- Where it works: inside a hollow rudder or fin blade, under water.
- Job: keep a way open from the blade's tip to the screw that holds the blade on its stock, and tie the tip to the hub.
- Datum: the outer face of the hub's end cap, 56 mm across, with a 17.5 mm hole for the screw.
- The screw is an M16 socket screw with a 24 mm head, on a washer 25.4 mm across. Both must pass.
- The blade's tip lies 265 mm from the datum. A 6 mm rib ends flush with it, and the blade's inside is about 51 mm deep there. A rubber plug will close the way.
- Worst load outboard of the datum: 3.1 kN of water force, centred 125 mm out. The blade's welded skin, with a second moment of area of about 1,000,000 mm⁴, shares it.
- Thirty a year.

The washer sets the bore: 25.4 mm has to pass with room to spare. The 51 mm between the skins at the tip limits the outside. A stock tube of 40 × 3 mm has a 34 mm bore and leaves over 5 mm to the skin on each side.

The load is 3.1 kN × 125 mm = 390 N m. The tube's own second moment is 60,000 mm⁴, about a seventeenth of the skin's, so the skin does most of the work. The tube bears about 390,000 × 20 / 1,060,000 = 7 MPa. A heavier wall would gain nothing.

So it is plain 6061-T6 tube, sawn square to 265 mm, with no machining. One end is welded on the cap. The other ends flush with the tip, where the rib is welded round it and a standard plug for this tube size fits the bore.

The model, in build123d:

```python
"""Blade tube. The blade's spar, and the way to its screw. The datum, the outer face of the hub's cap, lies at z = 165, and z rises toward the blade's tip."""

from functools import cache
from build123d import *

THROUGH = 1000
HUB_END = 150
HUB_CAP = (56, 15)
BLADE_TUBE_D = 40
BLADE_TUBE_WALL = 3
BLADE_TUBE_FOOT = HUB_END + HUB_CAP[1]
BLADE_TIP = (430, -30, 250, 20)


def stepped(start, *steps):
    """The half section of a round body that begins at z = start: each step is (diameter, end) or (first diameter, last diameter, end)."""
    points = [(0, 0, start)]
    for *diameters, end in steps:
        points += [(diameters[0] / 2, 0, points[-1][2]), (diameters[-1] / 2, 0, end)]
    return Face(Wire.make_polygon(dict.fromkeys([*points, (0, 0, points[-1][2])])))


@cache
def ring(bore, outside, start, end):
    with BuildPart() as part:
        revolve(stepped(start, (outside, end)), Axis.Z)
        Hole(bore / 2, THROUGH)
    return part.part


result = ring(BLADE_TUBE_D - 2 * BLADE_TUBE_WALL, BLADE_TUBE_D, BLADE_TUBE_FOOT, BLADE_TIP[0])
```
